Two spring stacks decide which way a gear shaper's head leans, and an operator shifts each by 2 mm with a knob. This spindle joins knob and springs. It is put in from the front through an M30 × 3.5 nut, which reaches from 14 mm before the column's front face to 44 mm behind it. The knob, bore 20 mm, sits from 14 to 51 mm in front. Behind the face come collars with 25 mm bores, 18 mm long: a stop centred at 55 mm, and a spring collar centred at 160 mm on the left of the machine or 242 mm on the right. The spindle also passes through a 27 mm hole in the head's spring bar, which lies from 190 to 210 mm behind the face. Disc springs with 25.4 mm bores slide on the spindle between this bar and the spring collar, before the bar on the left and behind it on the right, and load the spindle with up to 4.1 kN either way. The yearly number is 80.

Fitting from the front sets the order of diameters. The shank must pass the nut's thread, whose bore is about 26 mm, so it is 24.96 mm, which also suits collars and springs. The M30 thread follows, as long as the nut, and the knob's end steps down to 19.96 mm. A 2 mm shift takes 2/3.5 of a turn, about 206°.

Collars and knob are held by 6 mm cross pins. At 4.1 kN a pin in double shear sees 4,100/(2 × 28) = 73 N/mm². Left and right differ only in where the spring collar sits, so I drill both holes in every spindle and make one part for both sides. The spare hole costs little: about 340 mm² remain beside it, 12 N/mm².

C45 bar is turned to 309 mm long. The knob's end is worked close to the chuck and the slender shank on the tailstock. For that the shank's end has a 60° centre, made with a 2.5 mm centre drill before the shank is turned; the 5 mm hole in the knob's end is no help there. Held by the chuck alone, the shank would stand out 213 mm beyond the thread, and a side force of 200 N from the tool would bend its end by at least 0.16 mm, four times the collars' play of 0.04 mm. The centre is 5.3 mm wide and 5.5 mm deep, which leaves 6.5 mm to the nearest pin hole.

The part in OpenSCAD (millimetres):

```openscad
// Spring screw. z runs from the knob toward the rear; the column's front face is at z = -90.

$fn = 96;

eps = 0.01;

PLAY = 0.04;
PIN_FIT = 0.02;
PIN_D = 6;
COLLAR_L = 18;
FACE_Y = -90;
HEAD_Y = [FACE_Y - 1, 100];
BAR_T = 20;
STACK_L = [21, 22.8];  // knobs in: 3.8 kN before the bar, 1 kN behind it; knobs out, for internal teeth: 0.7 and 4.1
KNOB_TRAVEL = 2;
KNOB_Y = [FACE_Y - 51, FACE_Y - 14];
SPRING_COLLARS = [HEAD_Y[1] - STACK_L[0] - COLLAR_L / 2, HEAD_Y[1] + BAR_T + STACK_L[1] + COLLAR_L / 2];
KNOB_STOP_Y = FACE_Y + 44 + KNOB_TRAVEL + COLLAR_L / 2;  // a collar that meets the nut when the knob is out
TRAIN_D = 25;
LEVER_PIN = 14;
SHANK_END = SPRING_COLLARS[1] + 15;
CENTRE = [2.5, 5.3, 5.5];  // for the tailstock, 60 degrees: diameters of its pilot and its mouth, depth

// A turned piece along z: each step is [diameter, z at its end]; both ends have a lead-in.
module stepped(start, steps, lead = 1) {
    n = len(steps) - 1;
    first = steps[0][0] / 2;
    last = steps[n][0] / 2;
    end = steps[n][1];
    rotate_extrude()
        polygon([
            [0, start],
            [first - lead, start],
            [first, start + lead],
            for (i = [0 : n - 1]) each [
                [steps[i][0] / 2, steps[i][1]],
                [steps[i + 1][0] / 2, steps[i][1]]
            ],
            [last, end - lead],
            [last - lead, end],
            [0, end]
        ]);
}

// Reamed pin holes through a shaft along z: each is [axis, z].
module cross_holes(holes) {
    for (h = holes)
        translate([0, 0, h[1]])
            rotate(h[0] == "x" ? [0, 90, 0] : [90, 0, 0])
                cylinder(d = PIN_D - PIN_FIT, h = 120, center = true);
}

// A centre hole in the end of a shaft along z, open toward +z.
module centre_hole(end) {
    pilot = CENTRE[0] / 2;
    mouth = CENTRE[1] / 2;
    rotate_extrude()
        polygon([
            [0, end - CENTRE[2]],
            [pilot, end - CENTRE[2]],
            [pilot, end - (mouth - pilot) / tan(30)],
            [mouth, end],
            [mouth, end + eps],
            [0, end + eps]
        ]);
}

// its collar is pinned before the bar on the left, behind it on the right
module spring_screw() {
    difference() {
        stepped(KNOB_Y[0] - 1, [
            [20 - PLAY, KNOB_Y[1]],
            [30, FACE_Y + 44],
            [TRAIN_D - PLAY, SHANK_END]
        ]);
        cross_holes([
            ["y", KNOB_Y[1] - LEVER_PIN],
            ["y", KNOB_STOP_Y],
            for (y = SPRING_COLLARS) ["x", y]
        ]);
        translate([0, 0, KNOB_Y[0] - 1 - eps])
            cylinder(d = 5, h = 5 + eps);
        centre_hole(SHANK_END);
    }
}

spring_screw();
```
